This part ties two ball slides, running on parallel horizontal beams, into one carriage and carries a lifting module in front. Positions are from its vertical centre line and the lower beam's axis.

- Slides: M5 threads at 40 mm left and right, at heights -4, 22, 196 and 222.
- The lower beam's driver hangs from the bottom edge at height -16, with M5 screws at 28 and 48 mm to each side, 7 mm ahead of the slides' faces. It brings in stop blows of 1,400 N along the travel.
- The upper driver sits behind, with M5 threads at 25.5 mm to each side, height 178.5.
- The module's adapter is screwed on from the front with M5 at 53 mm to each side, heights 1, 91, 181, 208 and 271, and must return to its place after removal.
- Every kilogram adds 0.5 J to each stop. 150 a year.

Two slides, two drivers and a removable module meet here, so one flat, stiff plate is the simplest carrier: 120 x 300 x 14 mm, milled from 6061-T6.

The thickness comes from the bottom edge. M5 threads run into it 7 mm from the back, in the middle of the plate, with 4.5 mm of metal on either side. In the front, counterbores 5.5 mm deep sink the heads of the slide and upper driver screws, so that the adapter lies flat.

The module's ten M5 threads stand in two rows near the edges, where a key reaches them from the front. Two 5 mm dowels, at opposite sides and 123 mm apart in height, bring the adapter back to its place.

Two windows and a 7 mm relief across the back take out about 0.54 kg of 1.36. The window corners have a radius of 7 mm for the cutter.

CAD program (CadQuery, mm):

```python
"""Carriage plate."""

import cadquery as cq

SIDES = (-1, 1)
THREAD = {5: (0.8, 4.2, 5.5, 9.5)}
SINK = {5: 5.5}  # usual depth of a counterbore
LEAD = 0.3
DOWEL_D = 5
BEAM_Z = (0, 200)
RAIL_Z = 9
SLIDE_SCREWS = [(x, RAIL_Z + z) for x in (-40, 40) for z in (-13, 13)]
DRIVER_T = 15
DRIVER_SCREW_X = (-48, -28, 28, 48)
UPPER_DRIVER_Z = -29
UPPER_DRIVER_SCREW_X = (-25.5, 25.5)
PLATE_W, PLATE_T, PLATE_Z = 120, 14, (-16, 284)
PLATE_RELIEF = (64, 128, 7)
PLATE_WINDOWS = [(84, 34, 160), (56, 226, 272)]  # width, from, to
ROW_X = 53
ROW_Z = (1, 91, 181, 208, 271)
ROW_DOWELS = [(-ROW_X, 116), (ROW_X, 239)]


def block(width, thickness, span):
    """A block behind the plane y = 0, centred on x."""
    return (
        cq.Workplane("XY", origin=(0, -thickness, span[0]))
        .box(width, thickness, span[1] - span[0], centered=(True, False, False))
    )


def pocket(width, span, depth, radius=7):
    return (
        cq.Workplane("XZ", origin=(0, 0, sum(span) / 2))
        .rect(width, span[1] - span[0])
        .extrude(depth)
        .edges("|Y")
        .fillet(radius)
    )


def row_screws():
    return [(s * ROW_X, z) for z in ROW_Z for s in SIDES]


def plate_screws():
    return [(x, beam + z) for beam in BEAM_Z for x, z in SLIDE_SCREWS]


def upper_driver_screws():
    return [(x, BEAM_Z[1] + UPPER_DRIVER_Z + DRIVER_T / 2) for x in UPPER_DRIVER_SCREW_X]


pitch, core, clearance, head = THREAD[5]
front = cq.Workplane("XZ", origin=(0, -PLATE_T, 0))
bottom = cq.Workplane(cq.Plane((0, -PLATE_T / 2, PLATE_Z[0]), (1, 0, 0), (0, 0, -1)))

plate = block(PLATE_W, PLATE_T, PLATE_Z).cut(block(PLATE_W, PLATE_RELIEF[2], PLATE_RELIEF[:2]))
for width, *span in PLATE_WINDOWS:
    plate = plate.cut(pocket(width, span, PLATE_T))

result = (
    plate.copyWorkplane(front)
    .pushPoints(plate_screws() + upper_driver_screws())
    .cboreHole(clearance, head, SINK[5])
    .pushPoints(row_screws())
    .hole(5)
    # Reamed holes with their lead-in
    .pushPoints(ROW_DOWELS)
    .cskHole(DOWEL_D, DOWEL_D + 2 * LEAD, 90)
    # Blind threads, drilled three pitches deeper
    .copyWorkplane(bottom)
    .pushPoints([(x, 0) for x in DRIVER_SCREW_X])
    .cboreHole(core, 5, 9, depth=9 + 3 * pitch)
)
```
